On a bag gripper, two small air cylinders push pads down onto the bag. Design the plate that carries them under the gripper's two rails. One per gripper, 1,000 a year.

Origin on the gripper's centre, x along the rails.
- Rails: 60 mm slot profile centred on y = ±107. Their undersides are the seat; M8 slots lie at y = ±92 and ±122.
- Cylinders stand on top at (±95, −47.5): four M6 threads at radius 23, on the diagonals, and a 12 mm rod that comes down through the plate. With the pad up, the 20 mm stem on the rod's end stands 1 mm inside the plate.
- Guide bushes, 16 mm outside, at (±95, 40).
- Six M10 bolts at radius 62.5, at 30° and every 60° from there, are tightened from below past this plate.
- A 32 mm wide clevis swings through at y = 0, from |x| = 85 outward. Its pin goes with it, and reaches 21 mm from y = 0 at one end and 19 mm at the other.

Each pad pushes back with 160 N. Neighbouring plates begin at |x| = 121, and beyond |y| = 139 at |x| = 110. Our deburring trough takes 300 mm. Mass on the gripper comes off the payload.

The forces are small and the mass counts, so this is 8 mm aluminium 6061-T6, laser cut. The bush seats are reamed and the cylinders' screw holes drilled in a jig, which sets each guide's distance from its cylinder. At 240 × 274 mm it fits the trough, and it is powder coated afterwards, with the bush seats plugged.

Four M8 screws at (±50, ±122) hold it to the outer slots. The ends are notched 40 mm deep and 46 mm wide, which leaves the swinging clevis 7 mm on each side, and the longer end of its pin 2 mm.

The weakest line is across the middle: 160 mm between the notches less a 76 mm centre hole leaves 84 mm. Both pads together, 320 N over the 244 mm between screws, give 320 × 244 / 4 = 19.5 N·m there, or 22 MPa.

Six 20 mm holes pass the driver and the heads of the M10 bolts, so the gripper comes off without removing this plate. The cylinder rods pass 24 mm holes, which leave their stems 2 mm all round.

The model, in FreeCAD:

```python
"""Pad plate."""

import math
import FreeCAD as App
import Part
from FreeCAD import Vector

LEFT, RIGHT = 1, -1
SIDES = (LEFT, RIGHT)
CLEAR = {6: 6.6, 8: 9}


def polar(r, angle):
    return (r * math.cos(math.radians(angle)), r * math.sin(math.radians(angle)))


def ring(r, count):
    """A bolt circle; its first hole lies half a pitch from the x axis."""
    return [polar(r, 180 / count + 360 * k / count) for k in range(count)]


TOOL_BOLTS = ring(62.5, 6)


def plate(points, r, t, holes=()):
    """A flat piece from z = 0 to t; holes are (x, y, diameter)."""
    outline = Part.makePolygon([Vector(x, y, 0) for x, y in [*points, points[0]]])
    piece = Part.Face(outline).extrude(Vector(0, 0, t))
    upright = [e for e in piece.Edges if abs(e.CenterOfMass.z - t / 2) < 1e-6]
    piece = piece.makeFillet(r, upright)
    return piece.cut([Part.makeCylinder(d / 2, t + 2, Vector(x, y, -1)) for x, y, d in holes])


def sized(points, d):
    return [(x, y, d) for x, y in points]


PLATE_T = 8
RAIL = 60
RAIL_Y = 107
RAIL_SLOT = 15
SLOT_Y = RAIL_Y + RAIL_SLOT
PAD_X = 95
PAD_Y = -47.5
GUIDE_Y = 40
COMPACT_BOLTS = ring(23, 4)  # ISO 21287, bore 32
DRIVER_HOLE = 20  # the claw bolts are driven from below
PAD_PLATE_SCREWS = [(u * 50, v * SLOT_Y) for u in SIDES for v in SIDES]
RAIL_OUT = RAIL_Y + RAIL / 2
PAD_PLATE_END = [(120, -RAIL_OUT), (120, -23), (80, -23), (80, 23), (120, 23), (120, RAIL_OUT)]  # notched for the clevis of the open jaw
CYLINDER_SCREWS = [(s * PAD_X + x, PAD_Y + y) for s in SIDES for x, y in COMPACT_BOLTS]
GUIDE_BUSHES = [(s * PAD_X, GUIDE_Y) for s in SIDES]
PAD_PLATE = ([(s * x, s * y) for s in SIDES for x, y in PAD_PLATE_END], 4, PLATE_T,
             sized(PAD_PLATE_SCREWS, CLEAR[8]) + [(s * PAD_X, PAD_Y, 24) for s in SIDES] + sized(TOOL_BOLTS, DRIVER_HOLE) + [(0, 0, 76)]
             + sized(CYLINDER_SCREWS, CLEAR[6]) + sized(GUIDE_BUSHES, 16))

result = plate(*PAD_PLATE)
Part.show(result)
```
